A soft layer is needed between a wearer's back and the metal back plate of a powered pack. It belongs to the washable lining and stays with it when the plate comes out. From the pack's bottom edge and centre line, the plate spans y = 30 to 304 mm and x = ±88 mm. A first cushion, glued to the plate, has open holes round the screw heads, nuts and screw ends, which stand up to 2 mm out of the plate toward the wearer, so this layer must keep those off the skin. The two heads nearest the lower tabs, 5.7 mm across, are centred at x = ±40.6 mm, y = 51.6 mm. Four 25 mm webbing tabs, centred at x = ±18 mm, wrap the plate's ends: the lower two reach up to y = 48 mm, the upper two down to y = 298 mm. There is about 4 mm between plate and lining for both layers together. The pull fades out once the plate reaches 41 °C under either motor. Twenty are made a year.

Foam sheet, 2 mm thick, shares the 4 mm equally with the first cushion. It has no holes at all: the screw heads, nuts and screw ends sit in the open holes of the layer behind, and this one covers them all. The two heads nearest the lower tabs set the width of the lower notch: they would reach 0.25 mm into one of 76 mm. With 70 mm (x = ±35 mm), the pad covers these heads with 2.7 mm to spare and still leaves 4.5 mm beside the webbing. It also slows the heat from the plate.

The outline is 174 x 278 mm. It runs 2 mm past the plate at top and bottom, which softens those edges outside the notches, and its outer corners are well rounded. Two notches leave the tabs free to be opened and closed. The lower one is 70 mm wide and ends at y = 54 mm; the upper is 87 mm wide and ends at y = 292 mm. Each ends about 6 mm beyond the webbing.

It is a flat piece, so the laser cuts it straight from sheet without a die, and it is sewn to the lining.

The part in build123d (millimetres):

```python
"""Lining pad."""

from build123d import *

PAD = 4
PAD_X = 87
PLATE_LOW = 30
PLATE_NOTCH = (36, 42)
PLATE_HIGH = 304
LOWER_NOTCH_X = 35  # the pad covers the screw heads beside the lower tabs


def both(half):
    """A symmetric outline from its right half."""
    return [*half, *[(-p[0], *p[1:]) for p in reversed(half)]]


def outline(points):
    """A polygon; a third number rounds that corner."""
    with BuildSketch(mode=Mode.PRIVATE) as shape:
        Polygon(*[p[:2] for p in points], align=None)
        for x, y, *radius in points:
            if radius and radius[0]:
                fillet(shape.vertices().sort_by_distance((x, y, 0))[0], radius[0])
    return shape.sketch


holes = ()

with BuildPart() as pad:
    with BuildSketch():
        add(outline(both([(LOWER_NOTCH_X, PLATE_NOTCH[1] + 12, 2), (LOWER_NOTCH_X, PLATE_LOW - 2, 2), (PAD_X, PLATE_LOW - 2, 32), (PAD_X, PLATE_HIGH + 2, 24), (43.5, PLATE_HIGH + 2, 2), (43.5, PLATE_HIGH - 12, 2)])))
        for hole in holes:
            with Locations(hole):
                Circle(3.6, mode=Mode.SUBTRACT)
    extrude(amount=PAD / 2, dir=(0, 0, 1))

result = pad.part
```
